Each flank of a soldering oven's cabinet is closed by a fixed skin with a large service opening. Heights are from the underside of the base plate, lengths from the middle of the flank.

- Front and rear walls of 2 mm sheet turn the corners and end 415 mm either side of the middle. The skin fills the space between, flush with them.
- Two upright tubes, each 40 mm wide, stand against its inner face, centred at 360 mm either side.
- The base plate, 6 mm thick, meets its inner face along the lower edge and is welded to it.
- A removable panel needs a clear opening 560 mm square, centred, with its lower edge at 65.
- The hood's skirt hangs 13 mm outside, from height 675 upward, and must cover the top edge.
- When the 370 kg machine is pushed and a castor catches, one flank may take 400 N along its length, about a tenth of the weight.
- Two per machine, 60 a year.

The rounded corners belong to the walls at front and rear, so this one can stay flat: a laser-cut sheet, 830 x 702 mm, with a square opening and no folds. Both flanks use the same blank. DC01 welds and coats well, and 2 mm matches the neighbouring edges, so the butt seams can be dressed flush.

The sheet also keeps the frame square. It is welded to the tubes behind it, and 135 mm of it remain on each side of the opening. If these two strips share a push of 400 N, each bends with 200 N x 280 mm = 56 N m in its own plane. On 6.1 cm³ that is about 9 MPa. The strip above the opening takes about the same moment at its ends, on 2.0 cm³: 28 MPa. The strip below has only 1.4 cm³ and would reach 40 MPa alone, still low for DC01, and the base plate welded along it takes part of that.

Below the opening 65 mm remain, above it 77 mm. The top edge ends 27 mm above the lower edge of the hood's skirt, and so stays hidden.

The part in build123d (millimetres):

```python
"""Side wall. x runs along the flank from its middle, y is the height above the floor, with the base plate's underside at 128, and the outer face lies on z = 0."""

from build123d import *

CUT = Mode.SUBTRACT
DEPTH = 920
WALL = 2
UNDERSIDE, WALL_TOP, WALL_RETURN = 128, 830, 45
SILL = 193
TALL_RECESS = 560  # front and side openings


def block(x0, x1, y0, y1, z0, z1, mode=Mode.ADD):
    with Locations(((x0 + x1) / 2, (y0 + y1) / 2, (z0 + z1) / 2)):
        Box(abs(x1 - x0), abs(y1 - y0), abs(z1 - z0), mode=mode)


half = DEPTH / 2 - WALL_RETURN
with BuildPart() as wall:
    block(-half, half, UNDERSIDE, WALL_TOP, -WALL, 0)
    block(-TALL_RECESS / 2, TALL_RECESS / 2, SILL, SILL + TALL_RECESS, -WALL, 0, CUT)

result = wall.part
```
